We need the rigid internal gear of a strain wave reducer, 3,000 a year. It turns with the output. Heights are from its joint with the bearing's inner ring, toward the driven part.

- Inner ring: a 67.00 mm seat, 3.5 deep, below the joint. Sixteen M4 bolts (first at 11.25°) pass through this gear on a 77 mm circle. So do four M3 screws (first at 0°), whose 3 mm heads must not stand proud. An O-ring, 68 x 1, seals the joint.
- Driven part: an 85 mm bore.
- Flexible gear: 160 teeth, module 0.4, from -2 to 9.5. Its tips reach 64.8 mm on the long axis and 63.2 on the short one. While round it has a 61.3 mm bore and a 62.4 mm root circle. Its teeth are hobbed with a profile shift of -0.75 and thinned by 0.1 mm, with pressure angles of 14.5° and, toward the tip, 25°. This gear has two teeth more.

It carries 284 N m at peak, greased and indoors. Backlash must stay under 20 arcseconds; gears may be measured and matched.

The 162 fine inner teeth decide how this gear is made. A broach cuts them in one straight pass, so their section is the same from end to end and nothing blocks the bore. Ductile iron suits the broach and wears well against a steel gear. The blank is sand cast, turned and drilled, and the pilot and spigot are ground.

The tips stand at 63.5 mm, which clears the moving teeth by 0.15 mm on the short axis and meshes 0.65 mm deep on the long one. Each gap follows the path that a moving tooth sweeps. It is eased by 0.08 mm a side at the tip, for teeth that enter under load.

The body is 9.5 mm wide, level with the end of the flexible teeth. A 66.99 mm spigot, 3 mm long, centres the gear and leaves 1.0 mm of wall behind the tooth roots. Counterbores 3.2 mm deep sink the M3 heads, and a face groove 0.8 mm deep squeezes the O-ring.

The part in build123d (millimetres):

```python
"""Circular spline. The rigid gear, with inner teeth. Its joint face is z = 0, and the spigot lies below it."""

import math
from build123d import *

BOLT_HOLE_D = 4.5
EDGE = 0.5  # chamfer on rims and lead-ins
BREAK = 0.3  # chamfer on small edges
SINK = 0.2  # chamfer at the mouth of a hole
FIT_PLAY = 0.01  # on the diameter of a ground locating fit
SCREWS = 4
SCREW_HOLE_D = 3.4
COUNTERBORE_D = 6
COUNTERBORE_DEPTH = 3.2
FLEX_TEETH = 160
SPLINE_TEETH = FLEX_TEETH + 2
MODULE = 0.4
FLANK_ANGLE = 14.5  # pressure angles
TIP_ANGLE = 25
SHIFT = -0.75
TOOTH_THINNING = 0.1  # widens the gaps, in which the rim bends
WAVE = MODULE  # the oval stands so far out on its long axis, and so far in on its short one
TIP_CLEARANCE = 0.15
SPLINE_EASE = (0.08, 0.4)  # the circular spline's flanks fall back so far over this height, for entering teeth under load
SPLINE_ROOM = 0.01  # on each side of its gaps, for the teeth's inner ends, which the lower wave there carries on a wider path
FLANK_PLAY = 0.0015
FLEX_BORE = 61.3
FLEX_TIP_D = 64
FLEX_ROOT_D = MODULE * (FLEX_TEETH - 2.5 + 2 * SHIFT)
SPLINE_O_RING = (68, 1)
GROOVE = (1.5, 0.8)  # width and depth
SPLINE_D = 85
SPLINE_W = 9.5
SPLINE_TIP_D = FLEX_ROOT_D + 2 * (WAVE + TIP_CLEARANCE)
SPLINE_ROOT_D = FLEX_TIP_D + 2 * WAVE + TIP_CLEARANCE
SPIGOT_D = 67
SPIGOT_L = 3
OUTPUT_PCD = 77
OUTPUT_HOLES = 16


def polar(r, angle):
    return r * math.cos(math.radians(angle)), r * math.sin(math.radians(angle))


def on_circle(d, count, start=0):
    return [polar(d / 2, start + 360 * k / count) for k in range(count)]


OUTPUT_BOLTS = on_circle(OUTPUT_PCD, OUTPUT_HOLES, 180 / OUTPUT_HOLES)
OUTPUT_SCREWS = on_circle(OUTPUT_PCD, SCREWS)


def corners(sketch, *points):
    """The vertices of a half section that lie at the given (radius, z)."""
    return [v for v in sketch.vertices() if any(math.dist((v.X, v.Y), p) < 1e-6 for p in points)]


def groove_middle(o_ring):
    """Radius of the middle of a face groove whose inner wall holds the O-ring."""
    return o_ring[0] / 2 + GROOVE[0] / 2


def hobbed(r, pressure_angle):
    """Half the thickness at radius r of the tooth that one hob leaves."""
    involute = lambda a: math.tan(a) - a
    alpha = math.radians(pressure_angle)
    local = math.acos(MODULE * FLEX_TEETH / 2 * math.cos(alpha) / r)
    return r * ((math.pi / 2 + 2 * SHIFT * math.tan(alpha) - TOOTH_THINNING / MODULE) / FLEX_TEETH + involute(alpha) - involute(local))


def tooth_half_width(r):
    """Half the thickness of a flexspline tooth at radius r, 4.7 above the joint."""
    return min(hobbed(r, FLANK_ANGLE), hobbed(r, TIP_ANGLE))


def spline_half_gap(radius):
    """Half the circular spline's gap at a radius: the room that a flexspline tooth sweeps as the wave carries it in."""
    neutral = (FLEX_BORE + FLEX_ROOT_D) / 4
    room = [hobbed(radius - WAVE, FLANK_ANGLE)]
    for normal in (math.radians(k / 10) for k in range(900)):  # the tooth's direction, from the long axis
        lift, slide = WAVE * math.cos(2 * normal), 2 * WAVE * math.sin(2 * normal)
        if radius - lift <= FLEX_TIP_D / 2:
            place = normal - 0.75 * slide / neutral  # of that tooth on the round flexspline
            room.append(tooth_half_width(radius - lift) - slide + radius * (normal - place * FLEX_TEETH / SPLINE_TEETH))
    eased = max(0, 1 - (radius - SPLINE_TIP_D / 2) / SPLINE_EASE[1])
    return max(room) + SPLINE_ROOM + FLANK_PLAY + SPLINE_EASE[0] * eased ** 5


def flank(sizes, side, angle=0):
    """Points of one side of a gap that is turned from +x by an angle; sizes are (radius, half width)."""
    return [polar(r, angle + side * math.degrees(w / r)) for r, w in sizes]


def gap(sizes, angle=0):
    return flank(sizes, -1, angle) + flank(sizes, 1, angle)[::-1]


FLEX_KNEE_R = next(r for r in (FLEX_ROOT_D / 2 + k / 1000 for k in range(1000)) if hobbed(r, TIP_ANGLE) < hobbed(r, FLANK_ANGLE))
SPLINE_KNOTS = [SPLINE_TIP_D / 2, SPLINE_TIP_D / 2 + SPLINE_EASE[1] / 2, FLEX_KNEE_R + WAVE]
SPLINE_ARCS = [[(r, spline_half_gap(r)) for r in (low, (low + high) / 2, high)] for low, high in zip(SPLINE_KNOTS, SPLINE_KNOTS[1:])]
SPLINE_ROOT = [SPLINE_ARCS[-1][-1], (SPLINE_ROOT_D / 2, spline_half_gap(SPLINE_ROOT_D / 2))]

bore, rim, spigot = SPLINE_TIP_D / 2, SPLINE_D / 2, (SPIGOT_D - FIT_PLAY) / 2
with BuildLine() as tooth:
    for side in (-1, 1):
        for arc in SPLINE_ARCS:
            ThreePointArc(*flank(arc, side))
    Polyline(*gap(SPLINE_ROOT))
    Line(flank(SPLINE_ARCS[0], 1)[0], flank(SPLINE_ARCS[0], -1, 360 / SPLINE_TEETH)[0])
with BuildPart() as spline:
    with BuildSketch(Plane.XZ) as section:
        Polygon((bore, -SPIGOT_L), (spigot, -SPIGOT_L), (spigot, 0), (rim, 0), (rim, SPLINE_W), (bore, SPLINE_W), align=None)
        chamfer(corners(section, (rim, 0), (rim, SPLINE_W), (bore, SPLINE_W), (bore, -SPIGOT_L)), EDGE)
        chamfer(corners(section, (spigot, -SPIGOT_L)), BREAK)
        with Locations((groove_middle(SPLINE_O_RING), GROOVE[1] / 2)):
            Rectangle(*GROOVE, mode=Mode.SUBTRACT)
    revolve(axis=Axis.Z)
    with Locations(Plane.XY.offset(SPLINE_W)):
        with Locations(*OUTPUT_BOLTS):
            CounterSinkHole(BOLT_HOLE_D / 2, BOLT_HOLE_D / 2 + SINK, counter_sink_angle=90)
        with Locations(*OUTPUT_SCREWS):
            CounterBoreHole(SCREW_HOLE_D / 2, COUNTERBORE_D / 2, COUNTERBORE_DEPTH)
            CounterSinkHole(COUNTERBORE_D / 2, COUNTERBORE_D / 2 + SINK, COUNTERBORE_DEPTH, counter_sink_angle=90)
    with BuildSketch(Plane.XY.offset(-SPIGOT_L - EDGE)):
        add(Face(Wire([edge.rotate(Axis.Z, 360 * k / SPLINE_TEETH) for k in range(SPLINE_TEETH) for edge in tooth.edges()])))
    extrude(amount=SPIGOT_L + SPLINE_W + 2 * EDGE, dir=(0, 0, 1), mode=Mode.SUBTRACT)

result = spline.part
```
